The nose of a scrubbing robot needs a curved wall around its two brushes. It holds the splash skirt and ties the nose's plates together behind the bumper.

Requirements, measured forward from the bulkhead's front face, sideways from the centreline and up from the floor:
- Brushes turn about points 70 mm forward and ±127 mm sideways; their tips sweep a radius of 134 mm.
- A 3 mm rubber skirt hangs on the inside, clamped by M4 screws at height 72.
- A bottom plate's upper face lies at 60, a top plate's underside at 156. Both are 4 mm steel.
- The bulkhead's lower edge lies at 115.
- Two 16 mm conduit ends pass near the front, at height 98.
- The bumper leaves room to 255 mm forward and ±300 mm sideways.
- It must stand knocks from a 192 kg machine, and constant spray.

I use one strip of 4 mm S235, 96 mm high, which exactly fills the space between the two plates. It is laser-cut, drilled and rolled to shape, and powder-coated only once it is welded in, since an earlier coat would burn off at the seams and leave them to rust. Welded to both plates and, over the upper 41 mm of each end, to the bulkhead, it forms a stiff rim round the nose; a strip alone would be soft against a knock.

The line is a flat 600 mm radius across the front, then 159 mm round each brush, then 270 mm into straight ends at the bulkhead. The corner arcs run nearly concentric with the brushes and stay about 12 to 23 mm outside the tuft tips. With the 3 mm skirt inside, about 9 mm is left at the closest place.

Eight tapped M4 holes spread the skirt's clamping round the curve. Two 16 mm holes, 7.5° either side of the middle, take the conduits. The front reaches 248 mm from the bulkhead and the sides 285 mm from the centreline, inside the bumper's room.

The part in FreeCAD (millimetres):

```python
"""Carrier. The rolled band behind the bumper; the skirt hangs inside it.
The nose points to -y: the bulkhead's front face lies at y = -96, and the floor at z = 0."""

import math
import FreeCAD as App
import Part
from FreeCAD import Vector

SIDES = (1, -1)  # the robot's left, then its right
FRAME_T = 4
BULKHEAD_Y = -96
SOLE_Z, DECKHEAD_Z = 56, 156  # undersides of the bottom plate, under which a brush slides out, and of the top plate
NOSE_SOCKET, NOSE_LOOM_Z = 7.5, 98  # heading and height of the two conduits' ends
SKIRT_LINE = (-340, 1, [(600, 13.5, 10), (159, 71, 10), (270, 90, 0)])
SKIRT_SCREW_Z = SOLE_Z + 16
SKIRT_SCREWS_AT = (10, -10, 31, -31, 56, -56, 82, -82)


def sin(a):
    return math.sin(math.radians(a))


def cos(a):
    return math.cos(math.radians(a))


def line_point(line, heading, out=0.0, on=0.0):
    """The point of a curved line at a heading, moved outward, and on along the tangent."""
    apex, way, arcs = line
    x, y, start, h = 0, 0, 0, abs(heading)
    for r, end, straight in arcs:
        stop = min(h, end)
        x, y = x + r * (sin(stop) - sin(start)), y + r * (cos(start) - cos(stop))
        if h <= end:
            break
        x, y, start = x + straight * cos(end), y + straight * sin(end), end
    return Vector(math.copysign(1, heading) * (x + out * sin(h) + on * cos(h)), apex + way * (y - out * cos(h) + on * sin(h)), 0)


def line_edges(line, out):
    arcs = line[2]
    ends = [end for _, end, _ in arcs]
    edges = [Part.Arc(*(line_point(line, h, out) for h in (-ends[0], 0, ends[0]))).toShape()]
    for s in SIDES:
        for k, (_, end, straight) in enumerate(arcs):
            if k:
                start = line_point(line, s * ends[k - 1], out, arcs[k - 1][2])
                middle = line_point(line, s * (ends[k - 1] + end) / 2, out)
                edges.append(Part.Arc(start, middle, line_point(line, s * end, out)).toShape())
            if straight:
                edges.append(Part.LineSegment(line_point(line, s * end, out), line_point(line, s * end, out, straight)).toShape())
    return edges


def line_end(line, side, out):
    return line_point(line, side * line[2][-1][1], out, line[2][-1][2])


def band(line, inner, outer):
    """The face between two offsets of a curved line."""
    edges = line_edges(line, inner) + line_edges(line, outer)
    edges += [Part.LineSegment(line_end(line, s, inner), line_end(line, s, outer)).toShape() for s in SIDES]
    return Part.Face(Part.Wire(Part.sortEdges(edges)[0]))


def raised(face, z0, z1):
    return face.translated(Vector(0, 0, z0)).extrude(Vector(0, 0, z1 - z0))


def lengthened(line, y):
    """A nose line that runs on straight to y."""
    apex, way, arcs = line
    r, end, _ = arcs[-1]
    return apex, way, [*arcs[:-1], (r, end, y - line_end(line, 1, 0).y)]


def bore(line, heading, z, d, depth=12):
    """A hole square to a curved line, from just above the frame's outer face down through the wall."""
    origin = line_point(line, heading, FRAME_T + 1) + Vector(0, 0, z)
    inward = Vector(-sin(heading), line[1] * cos(heading), 0)
    return Part.makeCylinder(d / 2, depth + 1, origin, inward)


carrier = raised(band(lengthened(SKIRT_LINE, BULKHEAD_Y), 0, FRAME_T), SOLE_Z + FRAME_T, DECKHEAD_Z)
skirt_bores = [bore(SKIRT_LINE, h, SKIRT_SCREW_Z, 4) for h in SKIRT_SCREWS_AT]
nose_sockets = [bore(SKIRT_LINE, s * NOSE_SOCKET, NOSE_LOOM_Z, 16) for s in SIDES]

result = carrier.cut(skirt_bores + nose_sockets)
Part.show(result)
```
